This clear part covers the display of a benchtop centrifuge, behind a 0.3 mm printed front film with a 61 x 13 mm cut-out and an adhesive back. Measured from the panel's middle, cut-out, housing opening and display are all centred 9.5 mm up; the opening narrows from 72.7 x 25.7 mm at the face to 71.5 x 24.5 mm at 7 mm depth, and the 70 x 22 mm display glass lies flat, 3.4 mm behind the face. The face is flat in the middle and rolls back on both sides at 150 mm radius, from lines 14 mm off the middle that are turned by 22°, so that it lies 2.3 mm lower over the glass's upper corners; fingers press on it, 70 % ethanol wipes it daily, and the yearly number is 4,000.

The tight spot is at the display's upper corners, where the face has already dropped 2.3 mm and only 1.1 mm remains above the glass. A 0.5 mm pane leaves 0.6 mm there; a 1 mm pane would leave 0.1 mm and touch under a finger.

PET is clear, stands ethanol and bends in thin sheet. The pane is laser cut and curved over a warm form to the face's own shape, flat in the middle with both ends rolled back at about 150 mm. It then lies against the film without being forced, and does not peel itself off.

At 71.5 x 24.5 mm it overlaps the cut-out by 5.2 mm at the ends and 5.7 mm above and below. That border is what the film's adhesive holds, and it keeps wiping fluid out. The pane still drops into the opening with a few tenths of a millimetre to spare all round. Its corners are rounded at 1 mm.

CAD program (CadQuery, mm):

```python
"""Display window."""

import math

import cadquery as cq

WING_ANGLE, WING_START, WING_R = 22, 14, 150  # the face is flat in the middle and rolls back on both sides
WINDOW_Y = 9.5
LCD_OPENING = (71.5, 24.5, 1)
PANE_T = 0.5


def behind_panel(lift):
    """All that lies behind the panel's face, lifted by so much."""
    a = math.radians(WING_ANGLE)
    wing_plane = cq.Plane(
        origin=(0, 0, 0),
        xDir=(math.cos(a), math.sin(a), 0),
        normal=(math.sin(a), -math.cos(a), 0),
    )

    def wing(angle):
        r = WING_R + lift
        return (
            WING_START + r * math.cos(math.radians(angle)),
            -WING_R + r * math.sin(math.radians(angle)),
        )

    return (
        cq.Workplane(wing_plane)
        .moveTo(WING_START, lift)
        .lineTo(-30, lift)
        .lineTo(-30, -40)
        .lineTo(wing(55)[0], -40)
        .lineTo(*wing(55))
        .threePointArc(wing(72.5), (WING_START, lift))
        .close()
        .extrude(80, both=True)
        .intersect(cq.Workplane("XY").box(75, 72, 60, centered=(False, True, True)))
        .mirror("YZ", union=True)
    )


width, height, corner_r = LCD_OPENING

pane = (
    cq.Workplane("XY")
    .center(0, WINDOW_Y)
    .rect(width, height)
    .extrude(20, both=True)
    .edges("|Z")
    .fillet(corner_r)
    .intersect(behind_panel(0))
    .cut(behind_panel(-PANE_T))
)

result = pane
```
